Under every corner of a welded rack frame, something has to join the tubes to a levelling foot. Take the post's axis as datum. The post is 38 mm square; a long rail of the same section leaves along x and a side rail along y, both starting 19 mm out, and each has a 6 mm drain hole underneath, 34 mm from the datum. An M16 weld nut with a centring collar 18.8 mm in diameter and 1.8 mm high sits on the axis inside the post, and a lock nut tightens from below. The foot's base is 58 mm across. Some sites also run an M12 rod from this part straight down to the floor. One corner can carry 1.8 kN. All four corners of a rack need one, left and right handed, 480 a year.

A flat 4 mm plate of 304, cut by laser, does the job without a bend or a tapped thread, since the weld nut brings the thread. Once the foot is locked, the lock nut bears on the plate from below, so the 1.8 kN doesn't hang on the nut's weld.

- The 145 × 100 mm outline is flush with the post's outer faces. It reaches 107 mm under the long rail and 62 mm under the side rail, so all three tubes can be welded to it.
- A 19 mm hole centres the collar with 0.1 mm all round.
- Two 10 mm holes keep the rails' drains open.
- The 13.5 mm rod hole lies at 45, 45 mm. That is 64 mm from the axis, so the rod passes clear of the foot's 29 mm radius and of both rails.

With no bends, the plate can be turned over, and one cut part fits every corner.

The model, in CadQuery:

```python
"""Foot plate."""

import cadquery as cq

TUBE = 38
TUBE_R = 3
DRAIN_D, DRAIN_END = 6, 15  # each tube vents and drains at both ends
FOOT_PLATE = (145, 100, 4)
ANCHOR_HOLE, ANCHOR_AT = 13.5, (45, 45)  # for the M12 rods that tie each corner to the fab's floor
COLLAR_D = 18.8

plate = (
    cq.Workplane("XY")
    .box(*FOOT_PLATE, centered=(False, False, True))
    .translate((-TUBE / 2, -TUBE / 2, 0))
    .edges("|Z")
    .fillet(TUBE_R)
)

holes = (
    cq.Workplane("XY")
    .circle(COLLAR_D / 2 + 0.1)
    .pushPoints([ANCHOR_AT])
    .circle(ANCHOR_HOLE / 2)
    .pushPoints([(TUBE / 2 + DRAIN_END, 0), (0, TUBE / 2 + DRAIN_END)])  # under the base rails' drains
    .circle(DRAIN_D / 2 + 2)
    .extrude(FOOT_PLATE[2], both=True)
)

result = plate.cut(holes)
```
